This is the inner half of a toy robot's left thigh, which swings 12 degrees each way on a fixed 5 mm steel shaft. Take the hip axis as datum, and the joint with the outer half as the plane from which widths are measured.

- The pelvis has a flat side 17 mm inward, and a rounded underside that ends 19 mm below the hip.
- A 4 mm steel pin, 22 mm long and knurled at its outer end, is fixed in your part 13 mm ahead of the hip and must reach 23 mm inward, into a rocker.
- A parallel link, 6 mm thick and centred on the joint plane, has its upper pivot fixed to the pelvis 12 mm behind and 7 mm below the hip. That pivot's 6.2 mm sleeve passes through your inner face.
- The motor's leads enter 7.6 mm above the hip, with a two-pin plug of 4 × 5.8 mm.
- The knee is 58 mm down. The boot has a round knee there, 19 mm across, with a 15.2 mm socket; both start 14.4 mm inward.
- 2.6 mm screws come from the outer half at 15, 30 and 58 mm down.

A child may push the foot with 15 N. Make 60,000 a year.

Most of this half is decided by what must move past it. It is moulded in ABS with 1.8 mm walls. Its flat inner face stands 16.4 mm out, 0.6 mm clear of the pelvis.

The foot's 15 N becomes 15 × 58/13 = 67 N on the pin. The pin therefore sits in a boss for about 15 mm of its length. A moulded hole needs draft and would grip at one end only, so it is cored at 3.4 mm and drilled to a parallel 4 mm. That supports the pin along the whole boss, and its knurl bites into the plastic and keeps it in.

The hip bore is narrowest, 5.12 mm, at the inner face, where it bears, and has a 45-degree lead-in for the shaft. The link's sleeve gets a curved slot 6.8 mm wide, 13 degrees each way. A 5 mm curved slot passes the plug.

At the knee a hollow 15 mm trunnion, reaching 19 mm inward, turns in the boot's socket. Behind it a 3.2 mm deep recess is this half's share of the room for link and leads. Three bosses with spigots take the screws.

The part in CadQuery (millimetres):

```python
"""Left thigh inner."""

import math
import cadquery as cq

HIP_X = 47
HIP_SWING = 12
THIGH_LENGTH = 58
LINK_Y, LINK_DROP = 12, 7  # the leg link's pivots, behind and under hip and knee
LINK_REACH, LINK_BEARING = math.hypot(LINK_Y, LINK_DROP), -math.degrees(math.atan2(LINK_DROP, LINK_Y))
WALL = 1.8
DRAFT = 0.6
SKIN_DRAFT = 1.5
END_DRAFT = 0.8
SNUG = 0.06
LEAD_IN = 0.6
ARCH_STEPS, LOFT_ROWS = 12, 22
DEEP, FAR = 48, 400  # beyond every wall; beyond every piece
PILOT_D = 2.15
BOSS_D = 5.4
BOSS_WALL = 1.1
WELL_D = 5.4
PILOT_DEPTH = 11
SPIGOT_D = 4.6
SPIGOT_H = 1
WELL_TUBE = WELL_D + 2 * BOSS_WALL
HIP_FACE = 30
HIP_SHAFT_D = 5
HIP_WIRES = 7.6
THIGH_WIRE_SLOT = 5
ROCKER_Y = 13
ROCKER_PIN = 4
ROCKER_PIN_SUNK = 1
THIGH = ((-52, -21.5, 21.5, 27.3, 25, 2.8), (-49, -23, 23, 28.3, 26, 2.8), (-40, -23, 23, 28, 24.3, 2.8), (-26, -22.5, 22.5, 27.5, 20.5, 2.8), (-10, -22, 22, 26, 16.5, 2.8),
         (3, -20.5, 20.5, 23.5, 13.6, 2.8), (11, -16.5, 16.5, 20, 12, 2.7), (15.5, -10, 10, 13.5, 9, 2.4), (17.2, -4, 4, 5, 4, 2.2))
THIGH_FACE, THIGH_LEDGE = HIP_X - HIP_FACE - 0.6, (-18.8, -27)
THIGH_SCREWS, KNEE = ((0, -15), (0, -30)), (0, -THIGH_LENGTH)
KNUCKLE_HALF, KNUCKLE_R, KNEE_R, TRUNNION_D, TRUNNION_L = 14, 17.5, 9.5, 15, 5
LINK_T = 6
LINK_SLEEVE = 6.2


def FRONT(u, v, w):
    return cq.Vector(u, -w, v)


def INNER(u, v, w):
    return cq.Vector(-w, u, v)


def tan(degrees):
    return math.tan(math.radians(degrees))


def polar(radius, degrees, centre=(0, 0)):
    return centre[0] + radius * math.cos(math.radians(degrees)), centre[1] + radius * math.sin(math.radians(degrees))


def spread(rows, count):
    """Rows at even steps, on curves that pass through the given ones and never overshoot them."""
    steps = [math.hypot(b[0] - a[0], max(abs(q - p) for p, q in zip(a[1:5], b[1:5]))) for a, b in zip(rows, rows[1:])]
    rates = [[(q - p) / h for p, q in zip(a, b)] for a, b, h in zip(rows, rows[1:], steps)]
    slopes = [rates[0], *([2 * p * q / (p + q) if p * q > 0 else 0 for p, q in zip(a, b)] for a, b in zip(rates, rates[1:])), rates[-1]]
    out = []
    for i in range(count):
        s, k = i * sum(steps) / (count - 1), 0
        while k < len(steps) - 1 and s > steps[k]:
            s, k = s - steps[k], k + 1
        t, h = s / steps[k], steps[k]
        out.append(tuple((1 + 2 * t) * (1 - t) ** 2 * a + t * (1 - t) ** 2 * h * p + t * t * (3 - 2 * t) * b + t * t * (t - 1) * h * q
                         for a, b, p, q in zip(rows[k], rows[k + 1], slopes[k], slopes[k + 1])))
    return out


def row_at(rows, v, sunk=0):
    """The section at v of the face that lies `sunk` under the skin."""
    fine = spread(rows, 600)
    k = min(max(sum(r[0] < v for r in fine), 1), len(fine) - 1)
    share = min(max((v - fine[k - 1][0]) / (fine[k][0] - fine[k - 1][0]), 0), 1)
    here = (v, *(p + (q - p) * share for p, q in zip(fine[k - 1][1:], fine[k][1:])))
    near = [r for r in fine if abs(r[0] - v) <= sunk + 1e-9] + [here]
    ball = lambda r: math.sqrt(max(sunk ** 2 - (r[0] - v) ** 2, 0))
    return (v, *(way * min(way * r[i] - ball(r) for r in near) for i, way in ((1, -1), (2, 1), (3, 1), (4, 1))), here[5])


def arch(place, u0, u1, high, n, lean, foot):
    """Half a superellipse of fullness n, from w = -foot up to high, whose flanks lean in for draft."""
    middle, half, rise = (u0 + u1) / 2, (u1 - u0) / 2, high + foot
    lean = min(lean * rise, 0.5 * half)
    fine = []
    for k in range(201):
        c, s = math.cos(k * math.pi / 200), math.sin(k * math.pi / 200) * (0 < k < 200)
        fine.append((middle + (half - lean * s ** (2 / n)) * math.copysign(abs(c) ** (2 / n), c), rise * s ** (2 / n) - foot))
    run = [0]
    for a, b in zip(fine, fine[1:]):
        run.append(run[-1] + math.hypot((b[0] - a[0]) / half, (b[1] - a[1]) / rise))
    points = [place(*fine[0])]
    for k in range(1, ARCH_STEPS):
        s = run[-1] * k / ARCH_STEPS
        i = sum(r <= s for r in run) - 1
        points.append(place(*(p + (q - p) * (s - run[i]) / (run[i + 1] - run[i]) for p, q in zip(fine[i], fine[i + 1]))))
    points.append(place(*fine[-1]))
    ways = [(place(-lean, way * rise) - place(0, 0)) * (run[-1] / ARCH_STEPS) for way in (1, -1)]
    return cq.Edge.makeSpline(points, tangents=ways, parameters=list(range(ARCH_STEPS + 1)), scale=False)


def sections(rows, sunk):
    """The rows to loft through."""
    first, last = rows[0][0], rows[-1][0]
    low, high = first + sunk, last - sunk
    out = [row_at(rows, low + (r[0] - first) * (high - low) / (last - first), sunk) for r in spread(rows, LOFT_ROWS)]
    return spread(out, LOFT_ROWS) if sunk else out


def body(rows, sunk=0, foot=0.5):
    """One half of a smooth body through rows (v, u0, u1, front, back, fullness), drafted all round and reaching a little past the parting face."""
    rows, wires = sections(rows, sunk), []
    for k, (v, u0, u1, front, back, n) in enumerate(rows):
        a, b = rows[max(k - 1, 0)], rows[min(k + 1, len(rows) - 1)]
        lean = tan(SKIN_DRAFT) * min(math.hypot(1, max(abs(b[1] - a[1]), abs(b[2] - a[2])) / (b[0] - a[0])), 3)
        tilt = tan(END_DRAFT) * (1 - 2 * k / (len(rows) - 1))
        curve = arch(lambda u, w: INNER(u, v + tilt * w, w), u0, u1, front, n, lean, foot + 0.2 * sunk)
        wires.append(cq.Wire.assembleEdges([curve, cq.Edge.makeLine(curve.endPoint(), curve.startPoint())]))
    return cq.Workplane(obj=cq.Solid.makeLoft(wires))


def outline(side, corners, w, grow=0):
    """A closed outline at height w through corners (u, v) or (u, v, radius), grown all round."""
    points = [cq.Vector(*c[:2]) for c in corners]
    hand = math.copysign(1, sum(a.cross(b).z for a, b in zip(points, points[1:] + points[:1])))
    bends = []
    for k, p in enumerate(points):
        come, go = (p - points[k - 1]).normalized(), (points[(k + 1) % len(points)] - p).normalized()
        normals = cq.Vector(come.y + go.y, -come.x - go.x) * hand
        p = p + normals * (grow / (1 + come.dot(go)))
        if len(corners[k]) == 2:
            bends.append([p])
            continue
        radius = max(corners[k][2] + grow * math.copysign(1, come.cross(go).z * hand), 0.1)
        turn = math.acos(come.dot(go)) / 2
        bends.append([p - come * (radius * math.tan(turn)), p + (go - come).normalized() * (radius * (1 / math.cos(turn) - 1)), p + go * (radius * math.tan(turn))])
    bends = [[side(p.x, p.y, w) for p in bend] for bend in bends]
    edges = []
    for bend, following in zip(bends, bends[1:] + bends[:1]):
        edges += [cq.Edge.makeThreePointArc(*bend)] if len(bend) == 3 else []
        edges.append(cq.Edge.makeLine(bend[-1], following[0]))
    return cq.Wire.assembleEdges(edges)


def prism(side, corners, w0, w1, draft=DRAFT, grow=0):
    """The outline drawn from w0 to w1. It narrows on the way by the draft, or widens if that is negative."""
    return cq.Solid.makeLoft([outline(side, corners, w0, grow), outline(side, corners, w1, grow - abs(w1 - w0) * tan(draft))], True)


def oblong(u0, u1, v0, v1, radius):
    return [(u, v, radius) for u, v in ((u0, v0), (u1, v0), (u1, v1), (u0, v1))]


def post(at, diameter, w0, w1, draft=DRAFT):
    """A round post or hole, of that diameter at w0, that narrows toward w1 by the draft."""
    plane, length = cq.Plane(INNER(*at, w0), xDir=INNER(*polar(1, 37), 0), normal=INNER(0, 0, w1 - w0)), abs(w1 - w0)
    if draft:
        solid = cq.Solid.makeCone(diameter / 2, diameter / 2 - length * tan(draft), length)
    else:
        solid = cq.Solid.makeCylinder(diameter / 2, length)
    return solid.moved(cq.Location(plane))


def bosses(places):
    return [post(at, BOSS_D, -2, DEEP, -DRAFT) for at in places]


def spigots(places):
    return [post(at, SPIGOT_D, 0.5, -SPIGOT_H) for at in places]


def pilots(places, depth=PILOT_DEPTH):
    return [post(at, PILOT_D, -SPIGOT_H - 0.1, depth) for at in places]


def arc_slot(centre, radius, bearing, swing, width, w0, w1):
    """A slot in which a pin swings about the centre to each side of the bearing."""
    spot = lambda r, a: polar(r, bearing + a, centre)
    tip = lambda s: polar(width / 2, bearing + s * (swing + 90), polar(radius, bearing + s * swing, centre))
    inner, outer = radius - width / 2, radius + width / 2
    return (
        cq.Workplane("YZ", origin=(-w0, 0, 0))
        .moveTo(*spot(outer, -swing))
        .threePointArc(spot(outer, 0), spot(outer, swing))
        .threePointArc(tip(1), spot(inner, swing))
        .threePointArc(spot(inner, 0), spot(inner, -swing))
        .threePointArc(tip(-1), spot(outer, -swing))
        .close()
        .extrude(w0 - w1)
    )


def knee_arch(sunk=0, w0=-3):
    return post(KNEE, 2 * (KNEE_R + 0.7 + sunk), w0, DEEP, -DRAFT)


def thigh(sunk=0):
    z, top = KNEE[1], THIGH[0][0] + 9
    knuckle = [(-KNUCKLE_R, top), (-KNUCKLE_R, z - KNEE_R, 9), (KNEE_R, z - KNEE_R, 9), (KNEE_R, top)]
    # the flat face against the pelvis, over a sloping ledge
    flat = [(-THIGH_FACE, 40), (-THIGH_FACE, THIGH_LEDGE[0]), (-THIGH_FACE - 13, THIGH_LEDGE[1]), (-DEEP, THIGH_LEDGE[1] - 1), (-DEEP, 40)]
    return (
        body(THIGH, sunk)
        .cut(knee_arch(sunk))
        .cut(prism(FRONT, flat, -DEEP, DEEP, 0, sunk))
        .union(prism(INNER, knuckle, -0.3 - 0.2 * sunk, KNUCKLE_HALF - sunk, DRAFT, -sunk))
    )


def link_way():
    """The slot at the back of the knee for the link and the wires"""
    return prism(INNER, oblong(WELL_TUBE / 2 + 0.4, LINK_Y + 5.6, KNEE[1] - KNEE_R - 6, THIGH[0][0] + 4, 1), -1, LINK_T / 2 + 0.2)


def trunnion():
    w0, w1, radius = KNUCKLE_HALF - 0.5, KNUCKLE_HALF + TRUNNION_L, TRUNNION_D / 2
    return (
        cq.Workplane("XZ", origin=(0, 0, KNEE[1]))
        .polyline([(-w0, radius - 1.8), (-w0, radius), (-w1 + 0.5, radius - 0.06), (-w1, radius - 0.5), (-w1, radius - 1.7)])
        .close()
        .revolve(360, (0, 0, 0), (1, 0, 0))
    )


def hip_tube():
    return post((0, 0), HIP_SHAFT_D + 3, -2, DEEP, -DRAFT)


def hip_bore():
    """It is narrowest at the thigh's two faces, where it bears."""
    return post((0, 0), HIP_SHAFT_D + 2 * SNUG, THIGH_FACE - LEAD_IN + 0.1, -1, -DRAFT)


def make_left_thigh_inner():
    """The seat of the thigh pin is drilled out, so that it supports the pin along all its length; the pin's knurl grips."""
    screws, pin = (*THIGH_SCREWS, KNEE), (-ROCKER_Y, 0)

    room = thigh(WALL)
    corners = (
        room.faces().sort(lambda f: f.Area())[-1]
        .edges().filter(lambda e: -DEEP <= e.positionAt(0.5).x <= -KNUCKLE_HALF / 2)
        .sort(lambda e: e.positionAt(0.5).z)
    )
    room = room.newObject([*corners.vals()[:3], corners.vals()[-1]]).fillet(WALL / 2)  # over the knee, and behind the flat face
    for tube in [hip_tube(), *bosses(screws), post(pin, ROCKER_PIN + 3, ROCKER_PIN_SUNK, DEEP, -DRAFT)]:
        room = room.cut(tube)

    half = (
        thigh()
        .cut(cq.Workplane().box(FAR, 2 * FAR, 2 * FAR, centered=(False, True, True)))
        .cut(room)
        .union(trunnion())
    )
    for spigot in spigots(screws):
        half = half.union(spigot)

    slots = [arc_slot((0, 0), LINK_REACH, LINK_BEARING, HIP_SWING + 1, LINK_SLEEVE + 0.6, THIGH_FACE - 3, DEEP),
             arc_slot((0, 0), HIP_WIRES, 90, HIP_SWING, THIGH_WIRE_SLOT, THIGH_FACE - 3, DEEP)]
    for hole in [link_way(), hip_bore(), *slots, *pilots(screws)]:
        half = half.cut(hole)
    half = half.cut(post((0, 0), HIP_SHAFT_D - 0.2, THIGH_FACE - LEAD_IN - 0.1 - SNUG, THIGH_FACE + 0.2, -45))
    return half.cut(post(pin, ROCKER_PIN, 0, DEEP, 0))


result = make_left_thigh_inner()
```
